To take the rotor out of a centrifuge, the user pushes a button in the middle of its knob. The button drives a rod 10 mm down, which frees the latch.

Measure from the knob's top face. The knob has a round well, 24.2 mm across and 20 mm deep, whose floor is the end stop. At rest, the rod's shoulder is 10 mm below the top face. The rod is 10 mm thick and ends in an M6 stud, 10 mm long, which the button screws onto. A spring, 14 mm across, pushes up on the button's underside round the rod.

The springs push back with up to 17 N. A gloved finger must still find the button when it is fully down, and it should stand out in colour from the bare steel round it. The shut lid is at least 31 mm above the knob. It spins at 4,700 rpm and is wiped with ethanol. 2,500 a year.

A small round piece with an axial thread is a bar-turning job. Aluminium 6061-T6 is light, and it can be anodised green, which wiping does not remove as it might paint.

The diameter is 24 mm, so the well guides it with 0.1 mm clearance all round. The length is also 24 mm. At rest the button stands 14 mm above the knob, well below the lid. Pushed fully down, it still stands 4 mm proud for the finger.

Its flat underside does three jobs: it seats on the rod's shoulder, takes the spring, and meets the well's floor at the end of the stroke. The M6 thread is 13 mm deep, so the 10 mm stud cannot bottom before the shoulder seats.

The top edge is rounded to 1.5 mm for the finger. Two shallow grooves run round the upper part.

The part in OpenSCAD (millimetres):

```openscad
// Release button. z = 0 is its underside, at rest 10 mm below the knob's top face; z points up.

$fn = 96;

BUTTON_R = 12;
BUTTON_H = 24;
BUTTON_GROOVES = [BUTTON_H - 5, BUTTON_H - 9];
STUD_L = 10;

bore_r = 3;
groove_depth = 0.5;
groove_w = 1;
edge_r = 1.5;

grooves = [
    for (i = [len(BUTTON_GROOVES) - 1 : -1 : 0])
        let (z = BUTTON_GROOVES[i])
            for (p = [
                [BUTTON_R, z],
                [BUTTON_R - groove_depth, z],
                [BUTTON_R - groove_depth, z + groove_w],
                [BUTTON_R, z + groove_w]
            ]) p
];

// rounded top edge
top_edge = [
    for (i = [0 : $fn / 4])
        let (a = i * 360 / $fn)
            [BUTTON_R - edge_r + edge_r * cos(a), BUTTON_H - edge_r + edge_r * sin(a)]
];

rotate_extrude()
    polygon(concat(
        [[bore_r, 0], [BUTTON_R, 0]],
        grooves,
        top_edge,
        [[0, BUTTON_H], [0, STUD_L + 3], [bore_r, STUD_L + 3]]
    ));
```
